The tube of a 115 mm square servomotor holds the stator, carries off its heat at a body temperature of about 92 °C, and must earth the stator to the end shields; 2,500 a year, hosed down in use. From its front face, the stator, 100 mm across with a locating groove 4.2 wide and 3 deep, lies from 35 to 105 mm and pushes back with 13 N m; shields with 99.98 mm spigots 7 long close both ends, 153 mm apart. On the diagonals, M4 tie rods run the whole length at 54.5 mm radius, and M8 x 20 cap screws, 28 mm long including their 13 mm wide heads, must enter the front shield from behind at 65 mm radius.

A constant section with fins and rod holes is what extrusion does best, and 6063 conducts heat well. Eight grooves on each side, up to 9 mm deep, add cooling surface. The tie rods run in 5.3 mm holes, which leave 0.65 mm all round for the extrusion's tolerance.

The stator's seat is bored to 99.88 mm and the stator shrunk in against a shoulder. At the loosest the grip is 0.10 mm; aluminium outgrows steel by 0.0011 mm per degree at this diameter, so it holds to about 110 °C. A 4 mm pin through the underside enters the stator's groove as a second lock.

Each corner is cut back to 58.2 mm from the axis over 28 mm, so the flange screws can go in. That leaves only 1 mm of metal over the tie rods' holes there.

The body is anodised black before it is bored and faced. Bore and end faces are then bare metal and carry the earth path.

The part in FreeCAD (millimetres):

```python
"""Motor body: z = 0 on its front face, and y points down. STACK_Z, STATOR_PIN_Z and BODY_END count from the motor's flange, SHIELD_T further forward. Its bore and both end faces are bare metal: they earth the stator through the shields, which the tie rods clamp on."""

import math
import FreeCAD as App
import Part
from FreeCAD import Vector

DOWEL, DOWEL_GRIP = (4, 10), 0.02
FRAME = 115
SHIELD_T = 12
BODY_L = 153
BODY_END = SHIELD_T + BODY_L
FIN_GROOVES = [(15.5, 19, 6.5), (21, 24, 8), (26, 29, 9), (31, 34, 9)]  # from, to, depth
CHANNEL, CHANNEL_AT, CHANNEL_R = 45, 46.8, 5.2
RELIEF_FLOOR, RELIEF_W, RELIEF_L, RELIEF_R = 58.2, 16, 28, 3
STATOR_D = 100
STACK = 70
STACK_Z = 47
STATOR_PIN_Z = STACK_Z + STACK / 2
STATOR_STOP = 97
SPIGOT_L = 7
TIE_R = 54.5
TIE_WAY = 5.3


def polar(r, angle):
    return Vector(r * math.cos(math.radians(angle)), r * math.sin(math.radians(angle)), 0)


def arc(centre, r, start, end):
    """The start, middle and end points of an arc."""
    return [centre + polar(r, angle) for angle in (start, (start + end) / 2, end)]


def outline(arcs):
    """A closed wire along arcs, with straight lines across the gaps between them."""
    edges = []
    for points, following in zip(arcs, arcs[1:] + arcs[:1]):
        edges.append(Part.Arc(*points).toShape())
        if (following[0] - points[2]).Length > 1e-6:
            edges.append(Part.LineSegment(points[2], following[0]).toShape())
    return Part.Wire(edges)


def rounded(width, height, radius, z):
    x, y = width / 2 - radius, height / 2 - radius
    return outline([
        arc(Vector(x, y, z), radius, 0, 90),
        arc(Vector(-x, y, z), radius, 90, 180),
        arc(Vector(-x, -y, z), radius, 180, 270),
        arc(Vector(x, -y, z), radius, 270, 360),
    ])


def body_section():
    """The extruded section: a flat band and eight grooves on each side, and a channel along each corner."""
    half, r = FRAME / 2, 0.5
    side = []
    for start, end, depth in [(-b, -a, d) for a, b, d in reversed(FIN_GROOVES)] + FIN_GROOVES:
        groove_r = (end - start) / 2
        side += [
            arc(Vector(start - r, half - r, 0), r, 90, 0),
            arc(Vector((start + end) / 2, half - depth + groove_r, 0), groove_r, 180, 360),
            arc(Vector(end + r, half - r, 0), r, 180, 90),
        ]

    # the channel, with rounded lips where it opens into the corner
    channel = Vector(CHANNEL_AT, CHANNEL_AT, 0)
    lip = -math.degrees(math.acos((CHANNEL_AT - CHANNEL + r) / (CHANNEL_R + r)))
    side += [
        arc(Vector(CHANNEL - r, half - r, 0), r, 90, 0),
        arc(channel + polar(CHANNEL_R + r, 180 + lip), r, 0, lip),
        arc(channel, CHANNEL_R, 180 + lip, 270 - lip),
        arc(channel + polar(CHANNEL_R + r, 270 - lip), r, 90 - lip, 90),
        arc(Vector(half - r, CHANNEL - r, 0), r, 90, 0),
    ]

    arcs = []
    for turn in range(0, 360, 90):
        rotation = App.Rotation(Vector(0, 0, 1), -turn)
        arcs += [[rotation.multVec(p) for p in points] for points in side]
    return Part.Face(outline(arcs))


def bore():
    """The stator's bore, with a lead-in and a spigot seat at each end."""
    r = STATOR_D / 2
    seat_z = STACK_Z - SHIELD_T
    seat_end = seat_z + STACK
    points = [
        (0, 0), (r + 1, 0), (r, 1), (r, SPIGOT_L + 1),
        (STATOR_STOP / 2, SPIGOT_L + 1), (STATOR_STOP / 2, seat_z),
        (STATOR_SEAT / 2, seat_z), (STATOR_SEAT / 2, seat_end),
        (r, seat_end), (r, BODY_L - 1), (r + 1, BODY_L), (0, BODY_L), (0, 0),
    ]
    section = Part.Face(Part.makePolygon([Vector(x, 0, z) for x, z in points]))
    return section.revolve(Vector(0, 0, 0), Vector(0, 0, 1), 360)


STATOR_SEAT = STATOR_D - 0.12  # shrink fit, bored to JS7, which grips until the body reaches 110 C
RELIEF_RISE = 16

body = body_section().extrude(Vector(0, 0, BODY_L))
body = body.cut(bore())

relief = Part.makeLoft(
    [rounded(2 * (RELIEF_L + up), RELIEF_W + 2 * up, RELIEF_R + up, RELIEF_FLOOR + up) for up in (0, RELIEF_RISE)],
    True, True)
relief = relief.rotated(Vector(0, 0, 0), Vector(0, 1, 0), 90)
for angle in range(45, 360, 90):  # the corners are cut back for the flange screws
    body = body.cut(Part.makeCylinder(TIE_WAY / 2, BODY_L, polar(TIE_R, angle)))
    body = body.cut(relief.rotated(Vector(0, 0, 0), Vector(0, 0, 1), angle))

body = body.cut(Part.makeCylinder(
    (DOWEL[0] - DOWEL_GRIP) / 2, DOWEL[1],
    Vector(0, FRAME / 2, STATOR_PIN_Z - SHIELD_T), Vector(0, -1, 0)))

result = body
Part.show(result)
```
